A robot's forearm has a flat metal wall on each side and two plastic half covers round it. One bracket per side must hold the covers; on one side it also straddles a moving belt, on the other a cable bundle.

Datum: the wall's face, at the bracket's middle. u runs along the arm, v across it, z outward.

- Wall: two M3 threads at u = ±14, v = 0. The face is free for 30 mm each way along u.
- Beyond that, other parts stand up to 15 mm high on the wall. Within 13 mm of v = 0 some are higher: the belt's pulleys reach z = 31, the bundle's clamp z = 23.
- Covers: four M3 screws come in along v, two from each side, at u = ±59, z = 25. The covers' bosses rest at v = ±20.
- Belt: 21 mm wide over both runs. Cable bundle: Ø22. Both pass along u, centred on v = 0. The belt runs at z = 19 to 25; the bundle's middle climbs from z = 11 at u = -48 to z = 21 at u = 8.
- Load: knocks and hand pressure on the covers.

The same bracket serves both sides: 400 a year.

Screws arrive from two opposite sides while belt or cables pass between them, which calls for a channel open outward. Its legs have their outer faces at v = ±20, where the bosses rest. In 3 mm sheet that leaves 34 mm inside, so belt and bundle each have 6 mm to spare on both sides.

In height the belt runs 13 mm above the heads of the wall screws, but the bundle does not clear them. At the edge of the head at u = -14 its underside is down at about z = 5, while a socket head on the 3 mm web reaches z = 6. Both wall holes, drawn plain, must be countersunk for flat-head M3 screws, which end flush at z = 3.

The wall is free only near the middle, yet the screws lie 118 mm apart. Each leg therefore rises as a 44 mm wide neck and spreads at z = 17 into a rail 128 mm long. The rail passes 2 mm above the neighbouring parts; the higher pulley and clamp stand between the two rails, at least 4 mm from each.

The 3 mm thickness also gives the M3 cover screws six turns of thread, so no nuts need to be welded in. DC01 folds well at an inside radius of 3 mm. The blank is laser cut, both legs are folded up, the holes are tapped in a jig, and the piece is zinc plated. It is symmetrical, so left and right are the same.

The part in build123d (millimetres):

```python
"""Cover channel."""

import math
from collections import namedtuple
from functools import cache
from build123d import *

PITCH = {3: 0.5, 4: 0.7, 5: 0.8, 6: 1.0, 7: 1.0, 8: 1.25, 10: 1.5}
CLEARANCE = {3: 3.4, 3.5: 3.9, 4: 4.5, 5: 5.5, 6: 6.6, 8: 9}
CAP_HEAD = {3: 5.5, 4: 7, 5: 8.5, 6: 10, 8: 13, 10: 16}
Gear = namedtuple("Gear", "name ratio length flange_d flange_t body_d out_d out_t bore_d boss_d cup_d case_pcd case_n case_m out_pcd out_m out_depth hub_d shaft_in grams")
GEAR_14 = Gear("size 14, flat", 100, 25, 55, 8, 55, 33, 9.5, 11, 0, 36, 49, 6, 3, 27, 3, 7, 8, 7, (75, 135, 56, 16, 38))
Pulley = namedtuple("Pulley", "teeth pitch bore belt hub")
J5_PULLEYS = Pulley(20, 3, 8, 6, 0), Pulley(20, 3, 8, 6, 12)
Ball = namedtuple("Ball", "name bore d width flange lip grams")
PITCH_BEARING = Ball("flanged ball bearing F6800-2RS C3 10x19x5", 10, 19, 5, 21, 1, 6)
Joint = namedtuple("Joint", "gear bearing pulleys inner outer rear bore_d rim_d pcd n m thick boss turn", defaults=(0,))
J5 = Joint(GEAR_14, PITCH_BEARING, J5_PULLEYS, 41, 47, 53, 55, 66, 60.5, 4, 3, 5, (25, 10), 30)
CHANNEL_SCREWS = (72, 59)
CHANNEL = (20, 3, 44, 28)


def tan(degrees):
    return math.tan(math.radians(degrees))


def polar(radius, degrees, centre=(0, 0)):
    return centre[0] + radius * math.cos(math.radians(degrees)), centre[1] + radius * math.sin(math.radians(degrees))


def circle_of(pcd, count, start=0):
    return [polar(pcd / 2, start + 360 * k / count) for k in range(count)]


def corners_of(width, height):
    return [(u * width / 2, v * height / 2) for u in (-1, 1) for v in (-1, 1)]


def facing(side, x, y, z):
    """A seat that looks toward +Y (side 1) or -Y (side -1)."""
    return Location(Plane((x, y, z), (1, 0, 0), (0, side, 0)))


def outline(*corners):
    """A closed outline; a corner (u, v, radius) is rounded."""
    points = [c[:2] for c in corners]
    clockwise = sum(a[0] * b[1] - b[0] * a[1] for a, b in zip(points, points[1:] + points[:1])) < 0
    with BuildSketch() as sketch:
        Polygon(*(points[::-1] if clockwise else points), align=None)
        for corner in corners:
            if len(corner) > 2:
                fillet(sketch.vertices().sort_by_distance((*corner[:2], 0))[0], corner[2])
    return sketch.sketch


def drawn(sketch, plane, start, end, draft=0):
    """The sketch extruded along the plane's normal from start to end; it narrows on the way by the draft."""
    with BuildPart() as part:
        extrude(sketch, abs(end - start), dir=(0, 0, 1), taper=draft)
        if end < start:
            mirror(about=Plane.XY, mode=Mode.REPLACE)
    return plane.offset(start).location * part.part


ACROSS = Plane.YZ  # sketches in (y, z), drawn along X
FRONT = Plane.XZ  # sketches in (x, z), drawn toward -Y


def chamfered(profile):
    """The corners of a turned profile; a corner (diameter, z, chamfer) becomes two."""
    points, out = [Vector(p[0] / 2, p[1]) for p in profile], []
    for k, corner in enumerate(profile):
        ends = (points[k - 1], points[(k + 1) % len(points)]) if len(corner) > 2 else ()
        out += [points[k] + (end - points[k]).normalized() * corner[2] for end in ends] or [points[k]]
    return [(p.X, p.Y) for p in out]


def turned(*profile):
    """A solid of revolution about Z through corners (diameter, z) or (diameter, z, chamfer)."""
    with BuildPart() as part:
        with BuildSketch(Plane.XZ):
            Polygon(*chamfered(profile), align=None)
        revolve(axis=Axis.Z)
    return part.part


def cut(*solids):
    add(list(solids), mode=Mode.SUBTRACT)


Drilling = namedtuple("Drilling", "kind at d depth through seat sink pitch beyond point", defaults=(True, None, 0, 0, 0, 140))


def tapped(at, m, depth, through=True, pitch=0):
    return Drilling("tapped", at, m, depth, through, pitch=pitch or PITCH[m])


def clear(at, m, depth, seat=0, sink=0):
    return Drilling("clear", at, CLEARANCE[m], depth, True, (CAP_HEAD[m] + (0.4 if m == 3 else 1), seat) if seat else None, sink)


def drilled_depth(hole):
    """How far the drill's full diameter goes."""
    if hole.through:
        return hole.depth
    return hole.depth + (hole.beyond or {"tapped": 3 * hole.pitch, "reamed": 1}.get(hole.kind, 0))


def core_of(hole):
    """The stock drill that opens a hole."""
    core = hole.d - {"tapped": hole.pitch, "reamed": 0.2}.get(hole.kind, 0)
    return round(core + 0.001, 1 if hole.kind == "reamed" or core > 3 else 2)


def hole_solid(hole):
    mouth, end = [(hole.d, 0.6)], [(hole.d, -hole.depth - 0.3 * hole.through), (0, -hole.depth - 0.3 * hole.through)]
    if hole.seat:
        mouth = [(hole.seat[0], 0.6), (hole.seat[0], -hole.seat[1]), (hole.d, -hole.seat[1])]
    if hole.sink:
        mouth = [(hole.sink, 0.6), (hole.sink, 0), (hole.d, (hole.d - hole.sink) / 2)]
    if not hole.through and hole.kind in ("tapped", "reamed", "clear"):
        core, depth = core_of(hole), drilled_depth(hole)
        end = [(hole.d, -hole.depth), *([(core, -hole.depth), (core, -depth)] if core < hole.d else []), (0, -depth - core / 2 / tan(hole.point / 2))]
    return hole.at * turned((0, 0.6), *mouth, *end)


def drill(holes):
    """Cuts the holes from the piece that is being built."""
    for kinds in (("faced",), ("bored",), ("tapped", "clear", "reamed")):
        solids = [hole_solid(hole) for hole in holes if hole.kind in kinds]
        if solids:
            cut(*solids)


CHANNEL_LEG = CHANNEL_SCREWS[0] - J5.outer
CHANNEL_TAPS = [tapped(facing(v, u * CHANNEL_SCREWS[1], v * CHANNEL[0], CHANNEL_LEG), 3, CHANNEL[1]) for u, v in corners_of(2, 2)]


def channel_leg():
    """One leg of the channel: a neck that rises from the web, and a rail for the cover screws."""
    neck, end = CHANNEL[2] / 2, CHANNEL_SCREWS[1] + 5
    return outline((-neck, -1), (neck, -1), (neck, CHANNEL_LEG - 8, 3), (end, CHANNEL_LEG - 8, 2), (end, CHANNEL_LEG + 4, 2),
                   (-end, CHANNEL_LEG + 4, 2), (-end, CHANNEL_LEG - 8, 2), (-neck, CHANNEL_LEG - 8, 3))


@cache
def make_cover_channel():
    """Carries the forearm's covers, and guards the belt on one side and the harness on the other"""
    half, t = CHANNEL[:2]
    with BuildPart() as part:
        add(drawn(outline((-half, 40), (-half, 0, 2 * t), (half, 0, 2 * t), (half, 40), (half - t, 40), (half - t, t, t), (t - half, t, t), (t - half, 40)), ACROSS, -80, 80))
        add(drawn(channel_leg(), FRONT, -30, 30), mode=Mode.INTERSECT)
        drill(CHANNEL_TAPS + [clear(Pos(*p, t), 3, t) for p in circle_of(CHANNEL[3], 2)])
    return part.part


result = make_cover_channel()
```
